Seal the joint between a robot elbow's plastic cap and its cast housing. The housing's rim is a flat face, 118 mm outside and 113.6 mm inside, with its outer edge broken by 0.3 mm. The cap has a locating lip, 113.3 mm across, which drops into that bore and bottoms there. With the cap screwed down, its outer face stands 2.5 mm above the rim, and the seal fills this gap. Its edge stays in view as a red line round the joint, so it should lie close to flush with the 118 mm housing. Four M3 screws pull the cap down, all inside the lip. Dust and splashes must stay out (IP54). The cap comes off for service and goes back on the same seal. Quantity: 1,000 a year.

A flat ring between two flat faces needs no mould, so I have it cut by water jet from 3 mm red silicone sheet. The band is narrower than the sheet is thick, and a die would push it aside and leave its visible edge hollow. The cap's lip bottoms at a gap of 2.5 mm, which squeezes the ring by 0.5 / 3 = 17% however hard the screws are turned. Silicone springs back well enough to be used again after service.

The inside is 113.6 mm, level with the housing's bore, so the cap's lip centres the ring with 0.15 mm to spare all round. The outside is 117.8 mm, 0.1 mm inside the housing's edge, because the squeezed rubber bulges outward. That leaves a band 2.1 mm wide, of which 1.9 mm bears on the rim's flat and the rest hangs over its broken edge.

The ring seals the rim only. The four screws pass through the cap inside it, so water round a bare head can creep down the hole and into the housing. I therefore put a nylon sealing washer under each head, 3.2 mm inside, 6 mm outside and 0.5 mm thick. It fits the 6.5 mm well that the cap has for the head, and leaves 6 mm of the 12 mm screw in the housing's thread. The washers are bought, four to a joint; the model below draws only the ring.

The model, in CadQuery:

```python
"""Elbow cap ring."""

import cadquery as cq

CAP_RIM = 2.2

d = 118  # housing and cap
cap_ring = 2.5  # width of the red ring as seen
ring_sheet = 3  # and before it is squeezed
cap_pilot = d - 2 * CAP_RIM

# As cut from the sheet: the cap squeezes it to the width that is seen. Here z = 0 is the housing's rim; half of what is squeezed away is drawn below it.
extra = (ring_sheet - cap_ring) / 2

result = (
    cq.Workplane("XY")
    .workplane(offset=-extra)
    .circle(d / 2 - 0.1)
    .circle(cap_pilot / 2)
    .extrude(ring_sheet)
)
```
